Design the right wing panel of a survey drone with lift rotors on booms.

- Datum: x forward from midway between the rotors, y outward from the centre plane, z up; mm.
- Lift: 48 N at 20 m/s with a coefficient of 0.9 at most; three times that in gusts.
- Root rib ends at y = 130: chord 271, 13% thick, 3% camber.
- Carbon spars at z 254: at x 20, 16 mm thick to y 470, then 14 mm to y 880; at x -72, 14 mm to y 470, then 12 mm to y 830. They go in from below, and separate covers close them in from z 254 down.
- Boom under the wing at y 385, z 231, with 25 mm couplings; 34 mm long clamps, with 2 mm of wall round the spars, join it to them. Its fairing passes through the trailing edge, up to 34 mm wide aft of x -158.
- Aileron hinge line from x -118, y 500 to x -92, y 1,030. It swings 28° down, and its front is bevelled by 15°.
- Tip light at x 28, y 1,132.
- Rear rotor: radius 203 round x -400, y 385.
- Aircraft span at most 2.7 m; 300 panels a year.

Spars carry the bending, so the panel itself can be moulded bead foam that holds the section true. From the 271 mm root the chord tapers to 200 mm at y = 1,040, and a raked tip ends at 1,200. With the aileron that is about 0.24 m², so 48 N needs a coefficient of 48 / (245 x 0.24) = 0.82.

All pockets open downward, so the lower mould half forms them: the spar bed, a lead duct between the spars, the clamps' room and the groove for the boom. In two stretches the duct's roof is raised to save weight. At the boom the trailing edge is notched for the boom's fairing; beside it the edge stays 16 mm ahead of the rotor disc.

The trailing edge is 3.2 mm thick, since beads won't fill a sharper one. The foam above the rear spar needs that thickness too, but a plain skin would leave 2.7 mm at the root and only 1.6 mm over the clamp. So the upper skin has a rounded ridge along x -72, up to 13 mm wide, which leaves at least 3.2 mm. It rises from 0.5 mm at the root, where it stands that far above the rib, to 1.8 mm at the clamp, and fades out 20 mm beyond it. The aileron's recess is bevelled by 15°, as is the aileron's own front, which gives it room to swing 28° down, and the six hinge holes are drilled after moulding because they run across the mould's draw.

The part in CadQuery (millimetres):

```python
"""Wing right. It is drawn as a left wing and mirrored at the end, so outward is -y in the result."""

import math
import cadquery as cq

WING = [(88, 74, -200, 245, 235), (1040, 62, -138, 256, 251)]
WING_TIP = [WING[1], (1072, 60, -136, 257, 252), (1101, 54, -134, 258, 254), (1126, 41, -132, 260, 257), (1147, 19, -130, 261, 259),
            (1166, -14, -128, 262, 261), (1186, -68, -127, 264, 263), (1200, -114, -126, 265, 265)]
WING_FOIL = (0.13, 0.03)
EDGE = 3.2  # trailing edges, thick enough for the beads to fill
JOINT_Y = 118
RIB = 12
LIGHT_AT, LIGHT_R = (28, 1132), 17
# x, d, end; d: the sleeve, to SLEEVE_END; the outer spar, from SPAR_START inside it, is 2 smaller
MAIN_SPAR, REAR_SPAR, SPAR_Z, SPAR_START, SLEEVE_END = (20, 16, 880), (-72, 14, 830), 254, 420, 470
COVER_X, COVER_END, DUCT_X, DUCT_TOP = (-84, 34), 890, (-58, 6), 259
CELLS = [(200, 356, 262), (414, COVER_END - 8, 263.5)]  # the duct's roof is raised to 6 under the skin, to save weight: y from, y to, height
RIDGE = [(JOINT_Y + RIB, 10.3), (404, 12.65), (444, 9)]  # keeps EDGE of foam over the rear spar and its clamp: y, radius round the spar's axis
AILERON_PART, AILERON_START, AILERON_END, AILERON_HINGES = 0.77, 500, 1030, range(526, 1030, 96)
HINGE_DEPTH, HINGE_GAP, BEVEL = 2, 0.6, 15
KNUCKLE, SHANK_LENGTH, SHANK_HOLE, SHANK_DROP = (3.4, 4), 17.5, 3.1, 12  # point hinges; the shanks dip into the fixed foam
BOOM_Y = 385
BOOM_Z = 231
NOTCH_X = -158
CLAMP_HALF = 17
CLAMP_WALL = 2
THREAD_D = 25


def block(x0, x1, y0, y1, z0, z1):
    return cq.Solid.makeBox(x1 - x0, y1 - y0, z1 - z0, cq.Vector(x0, y0, z0))


def rod(start, end, d):
    start, end = cq.Vector(*start), cq.Vector(*end)
    return cq.Solid.makeCylinder(d / 2, (end - start).Length, start, end - start)


def slab(outline, y0, y1):
    """An outline of (x, z), drawn out along y."""
    return cq.Workplane("XZ", origin=(0, y0, 0)).polyline(outline).close().extrude(y0 - y1).val()


def smooth(rows, parts):
    """Rows at those parts of the length, on curves that pass through the given ones and never overshoot them."""
    steps = [math.hypot(b[0] - a[0], max(abs(v - u) for u, v in zip(a[1:4], b[1:4]))) for a, b in zip(rows, rows[1:])]
    rates = [[(v - u) / h for u, v in zip(a, b)] for a, b, h in zip(rows, rows[1:], steps)]
    slopes = [rates[0], *([2 * p * q / (p + q) if p * q > 0 else 0 for p, q in zip(a, b)] for a, b in zip(rates, rates[1:])), rates[-1]]
    marks, out = [sum(steps[:k]) for k in range(len(rows))], []
    for s in (marks[-1] * f for f in parts):
        k = min(sum(mark <= s for mark in marks), len(steps)) - 1
        t, h = (s - marks[k]) / steps[k], steps[k]
        out.append([(1 + 2 * t) * (1 - t) ** 2 * a + t * (1 - t) ** 2 * h * p + t * t * (3 - 2 * t) * b + t * t * (t - 1) * h * q
                    for a, b, p, q in zip(rows[k], rows[k + 1], slopes[k], slopes[k + 1])])
    return out


def evenly(count):
    return [k / (count - 1) for k in range(count)]


def between(rows, at):
    """The row at that station, on a straight line between the two given."""
    first, last = rows
    t = (at - first[0]) / (last[0] - first[0])
    return [a + (b - a) * t for a, b in zip(first, last)]


def foil_point(row, foil, part, side, lift=0.0):
    """x and z at that part of the chord, on the upper (1) or lower (-1) skin of a four-digit section."""
    _, front, rear, nose, tail = row
    chord, (thick, camber) = front - rear, foil
    half = 5 * thick * chord * (0.2969 * part ** 0.5 - 0.126 * part - 0.3516 * part ** 2 + 0.2843 * part ** 3 - 0.1036 * part ** 4)
    mean = camber * chord * (1 - ((part - 0.4) / (0.4 if part < 0.4 else 0.6)) ** 2)
    return front - part * chord, nose + (tail - nose) * part + mean + side * (half + EDGE / 2 * part ** 0.5 + lift)


def foil_section(row, foil):
    turns = [k / 12 for k in range(-12, 13)]
    points = [foil_point(row, foil, t * t, math.copysign(1, t)) for t in turns]
    skin = cq.Edge.makeSpline([cq.Vector(x, row[0], z) for x, z in points], parameters=turns)
    return cq.Wire.assembleEdges([skin, cq.Edge.makeLine(skin.endPoint(), skin.startPoint())])


def wing_skin():
    panel = cq.Solid.makeLoft([foil_section(between(WING, y), WING_FOIL) for y in (JOINT_Y + RIB, WING_TIP[0][0])], True)
    tip = cq.Solid.makeLoft([foil_section(row, WING_FOIL) for row in smooth(WING_TIP, evenly(12))])
    return cq.Workplane(obj=panel).union(tip)


def hinge_point(y):
    x, z = foil_point(between(WING, y), WING_FOIL, AILERON_PART, 1, -HINGE_DEPTH)
    return cq.Vector(x, y, z)


def hinge_place(y):
    """On the aileron's hinge line, under the upper skin: x forward, y along the line."""
    along = (hinge_point(AILERON_END) - hinge_point(AILERON_START)).normalized()
    forward = along.cross(cq.Vector(0, 0, 1)).normalized()
    return cq.Location(cq.Plane(hinge_point(y), forward, forward.cross(along)))


def aileron_room():
    """All behind the hinge line: the room in which the aileron swings."""
    depth = 45
    length = (hinge_point(AILERON_END) - hinge_point(AILERON_START)).Length
    outline = [(HINGE_GAP, 20), (HINGE_GAP, -1.5), (HINGE_GAP + depth * math.tan(math.radians(BEVEL)), -1.5 - depth), (-75, -1.5 - depth), (-75, 20)]
    return slab(outline, -1, length + 1).moved(hinge_place(AILERON_START))


def knuckle_notches():
    length, width = KNUCKLE[0] / 2 + 0.8, KNUCKLE[1] / 2 + 0.4
    return [block(-length, length, -width, width, -30, 10).moved(hinge_place(y)) for y in AILERON_HINGES]


def shank_holes():
    """Drilled after moulding."""
    dip = cq.Location(cq.Vector(0, 0, 0), cq.Vector(0, 1, 0), SHANK_DROP)
    return [rod((0, 0, 0), (SHANK_LENGTH + 0.5, 0, 0), SHANK_HOLE).moved(hinge_place(y) * dip) for y in AILERON_HINGES]


def spar_channels():
    channels = []
    for x, d, end in (MAIN_SPAR, REAR_SPAR):
        channels += [rod((x, JOINT_Y, SPAR_Z), (x, SLEEVE_END + 1, SPAR_Z), d + 0.1), rod((x, SPAR_START, SPAR_Z), (x, end + 1, SPAR_Z), d - 1.9)]
    return channels


def spar_ridge():
    """Two cones round the rear spar, which rise out of the upper skin."""
    return [cq.Solid.makeCone(r0, r1, y1 - y0, cq.Vector(REAR_SPAR[0], y0, SPAR_Z), cq.Vector(0, 1, 0))
            for (y0, r0), (y1, r1) in zip(RIDGE, RIDGE[1:])]


def boom_groove():
    """Along the wing's underside, and through its trailing edge."""
    radius = THREAD_D / 2 + 1.3
    return [rod((90, BOOM_Y, BOOM_Z), (-200, BOOM_Y, BOOM_Z), 2 * radius), block(-200, 90, BOOM_Y - radius, BOOM_Y + radius, 205, BOOM_Z),
            block(-200, NOTCH_X, BOOM_Y - 17.2, BOOM_Y + 17.2, 205, 275)]


def lens_room():
    return rod((*LIGHT_AT, 225), (*LIGHT_AT, 290), 2 * LIGHT_R)


def wing_pockets():
    """All that is open to the underside."""
    clamps = [rod((x, BOOM_Y - CLAMP_HALF - 0.2, SPAR_Z), (x, BOOM_Y + CLAMP_HALF + 0.2, SPAR_Z), d + 2 * CLAMP_WALL + 0.2)
              for x, d, _ in (MAIN_SPAR, REAR_SPAR)]
    lead = (
        cq.Workplane("XY", origin=(0, 0, 225))
        .polyline([(-2, 860), (2, 860), (2, 1010), (LIGHT_AT[0] + 2, 1090), (LIGHT_AT[0] + 2, LIGHT_AT[1]),
                   (LIGHT_AT[0] - 2, LIGHT_AT[1]), (LIGHT_AT[0] - 2, 1090), (-2, 1010)])
        .close()
        .extrude(38)
        .val()
    )
    aft, front = DUCT_X
    cells = [slab([(aft, SPAR_Z), (front, SPAR_Z), (front, top), (aft + 24, top), (aft, top - 2.5)], y0, y1) for y0, y1, top in CELLS]
    return [block(*COVER_X, JOINT_Y, COVER_END, 205, SPAR_Z), *spar_channels(), block(*DUCT_X, JOINT_Y, COVER_END - 8, 205, DUCT_TOP), *cells, *clamps, *boom_groove(),
            lead, lens_room(), aileron_room(), *knuckle_notches()]


def make_wing_left():
    wing = wing_skin()
    for cone in spar_ridge():
        wing = wing.union(cone)
    for body in wing_pockets() + shank_holes():
        wing = wing.cut(body)
    return wing


result = make_wing_left().mirror("XZ")
```
